- Job: one sheet of a servo motor's rotor core. It carries the magnets' flux and passes up to 14.4 N m to the shaft.
- Shaft seat: 20.04 mm, knurled.
- Eight magnets round the core, 11.6 mm wide and 22 mm long, with flat undersides 15.5 mm from the axis and outer faces on a 37 mm circle. They are glued on.
- The core is 90 mm long, in four equal packs of identical sheets. Each pack's magnets sit 3.75° further round than the last, and must not slide into the next pack.
- Two 2 mm rods run through all four packs, opposite each other, 12.75 mm from the axis, and set those angles.
- 720,000 a year.

One compound die cuts bore, holes and outline in a single stroke, so the magnet seats stay true to the 20 mm bore. The material is 0.5 mm M400-50A.

The outline has eight flats, 31 mm across, each an 11.7 mm seat between nibs 0.8 mm high. The nibs centre the magnets with 0.1 mm of play. As each pack is turned, its nibs also stand in the way of the next pack's magnets.

The rods run straight while the packs turn, so one pair of holes isn't enough. I punch four pairs, 48.75° apart: one pole of 45° plus the 3.75° step. Turning a pack by that angle brings the next pair onto the rods, and the same sheet serves everywhere. The holes are 2.1 mm, with 1.7 mm of steel left toward the bore.

CAD program (FreeCAD, mm):

```python
"""Rotor lamination."""

import math
import FreeCAD as App
import Part
from FreeCAD import Vector

SLOTS = 12
SHEET_T = 0.5
PUNCH_R = 0.25
POLES = 8
CORE_FLATS = 31
NIB_H, MAGNET_PLAY = 0.8, 0.1  # a nib at each corner of the core seats the magnets, and stops those of the next pack
CORE_BORE_D = 20
MAGNET_W = 11.6
MAGNETS_IN_ROW = 4
SKEW_STEP = 360 / math.lcm(SLOTS, POLES) / MAGNETS_IN_ROW  # each pack is turned on by this, and their cogging cancels
PACK_TURN = 360 / POLES + SKEW_STEP  # from pack to pack, which brings the next pair of holes onto the two rods
ROD_HOLE_D = 2.1
ROD_CIRCLE_D = 25.5


def polar(radius, angle):
    return radius * math.cos(math.radians(angle)), radius * math.sin(math.radians(angle))


def turned(x, y, angle):
    cos, sin = polar(1, angle)
    return x * cos - y * sin, x * sin + y * cos


def core_corners():
    """The rotor core's outline: a seat for each magnet, between two nibs."""
    floor, side = CORE_FLATS / 2, (MAGNET_W + MAGNET_PLAY) / 2
    seat = [(floor + NIB_H, -side), (floor, -side), (floor, side), (floor + NIB_H, side)]
    return [turned(x, y, 360 * pole / POLES) for pole in range(POLES) for x, y in seat]


def rod_hole_spots():
    """One pair of holes for each pack."""
    return [polar(ROD_CIRCLE_D / 2, side - pack * PACK_TURN) for pack in range(MAGNETS_IN_ROW) for side in (0, 180)]


corners = [Vector(x, y, 0) for x, y in core_corners()]
core = Part.Face(Part.makePolygon(corners + corners[:1])).extrude(Vector(0, 0, SHEET_T))
upright_edges = [e for e in core.Edges if e.BoundBox.ZLength > SHEET_T / 2]
core = core.makeFillet(PUNCH_R, upright_edges)

holes = [Part.makeCylinder(CORE_BORE_D / 2, SHEET_T)]
holes += [Part.makeCylinder(ROD_HOLE_D / 2, SHEET_T, Vector(x, y, 0)) for x, y in rod_hole_spots()]
lamination = core.cut(holes)

result = lamination
Part.show(result)
```
